- Top bar of a sensor gantry on a robot's lift carriage; it rides up and down at 0.8 m/s.
- Datum: the bar's middle.
- Posts: two 40 mm square tubes end under it, centred 616 mm either side. A 6.35 mm brace comes up from each post and meets the bar's underside from 655 to 680 mm out.
- A photocell with its bracket, under 1 kg, stands on top from 80 to 187 mm left of the middle. It must keep its aim.
- Two M10 bolts cross the bar from front to back, 540 mm either side, each in a sleeve 16 mm across.
- Room: 850 mm either side of the middle.
- Hosed down, salty air. Ten a year.

The bar carries little, but the photocell on it must not wander. Square tube of 40 x 40 x 3 is as wide as the posts, so they lie flush at front and back. There the weld fills the groove under the bar's rounded edge, of 4 mm radius; the posts' other seams lie on its flat underside. Between the posts it sags only about 0.05 mm under its own weight.

Stainless 304 suits the wet air. Sawing to 1,360 mm and drilling is all the tube needs before welding. The length brings each of its ends flush with the outer edge of its brace, 680 mm from the middle.

The two cross bolts would crush a 3 mm wall when tightened. The 16 mm holes therefore go through both walls and take sleeves as long as the tube is deep, and the bolts clamp on those.

With open ends, the tube would let salty wash water run in and stand where no brush reaches. A cap of 40 x 40 x 3 mm therefore closes each end, its corners rounded like the tube's. The caps are welded tight while the sleeve holes still let the hot air out; the sleeves are then welded in all round. With its caps the bar reaches 683 mm from the middle, which leaves 167 mm of room on either side.

CAD program (OpenSCAD, mm):

```openscad
// Gantry bar, drawn on end about its middle: z runs along it to the right, x to the front and y up.

$fn = 96;
eps = 0.01;

SIDES = [-1, 1];

GANTRY_HALF = 680;
GANTRY_BOLT_X = 540;
BARRIER_TUBE = 40;
WALL = 3;
CRUSH_SLEEVE = 16;
END_CAP = 3;         // thickness
END_CAP_CORNER = 4;  // the tube's outer radius too


module rounded_bar(width, corner, length) {
    linear_extrude(length, center = true)
        offset(r = corner)
            square(width - 2 * corner, center = true);
}


difference() {
    // caps, welded tight before the sleeves go in, keep wash water out
    rounded_bar(BARRIER_TUBE, END_CAP_CORNER, 2 * (GANTRY_HALF + END_CAP));

    // inside of the tube, between the caps
    rounded_bar(BARRIER_TUBE - 2 * WALL, 1, 2 * GANTRY_HALF);

    // crush sleeve holes, through both walls
    for (s = SIDES)
        translate([0, 0, s * GANTRY_BOLT_X])
            rotate([0, 90, 0])
                cylinder(d = CRUSH_SLEEVE, h = BARRIER_TUBE + 2 * eps, center = true);
}
```
